The sheet-steel deck of a rack console's keyboard drawer needs a soft rest for the left hand. The same surface catches the folded screen when it shuts.

Datum: x to the left of the unit's centre plane, y back from the rack ears, z from the unit's underside. The deck's top is at z = 20 and is flat from y = 4 back; its outer edge is at x = 203. The touchpad's window ends at x = 96.4, and the keys begin at y = 104. When shut, the screen's steel border comes down to z = 22 over y 8 to 31.5 and should rest there. Behind the border is the glass, at z = 24.2, which must not be touched.

A hand may lean on it with 100 N. It meets sweat and skin oil at up to 40 °C. It must stay put for the product's life without screws. Quantity: 3,000 a year.

The pad is a plain sheet of nitrile rubber (NBR), 2 mm thick, with a self-adhesive back. EPDM would suit everything asked for but the skin oil: it swells and softens in oils and fats, and a hand brings them every day, so the pad would go soft and lift at its edges. Nitrile rubber resists them, at 40 °C too. The thickness comes from the gap: 20 plus 2 meets the screen's border at 22, and stays 2.2 below the glass.

The pad is 101 x 78, from x = 97 to 198 and y = 14 to 92. That leaves 0.6 to the touchpad's window and 12 to the keys. The front edge is set at 14 so that 17.5 mm of its depth lies under the border and carries the shut screen.

Spread over the pad, 100 N is 100 / 7,900 = 0.013 MPa, which hardly marks the rubber.

I cut it with a steel-rule die, which is cheap for a flat outline. The corners have a 3 mm radius, since a square corner is the first to peel.

CAD program (OpenSCAD, mm):

```openscad
// Left palm pad, of self-adhesive nitrile rubber (NBR) sheet, in its place in the unit. Here x runs to the right, so the pad's x is negative.

$fn = 96;

DECK_Z = 20;
PALM_X = 198;
PALM_Y = [14, 92];
PALM_T = 2;
PALM_R = 3;
TOUCH_X = -56.5;
TOUCH_W = 79;

side = -1;

x0 = TOUCH_X + side * (TOUCH_W / 2 + 1);
x1 = side * PALM_X;
y0 = PALM_Y[0];
y1 = PALM_Y[1];

translate([(x0 + x1) / 2, (y0 + y1) / 2, DECK_Z])
    linear_extrude(PALM_T)
        offset(r = PALM_R)
            square([abs(x1 - x0) - 2 * PALM_R, abs(y1 - y0) - 2 * PALM_R], center = true);
```
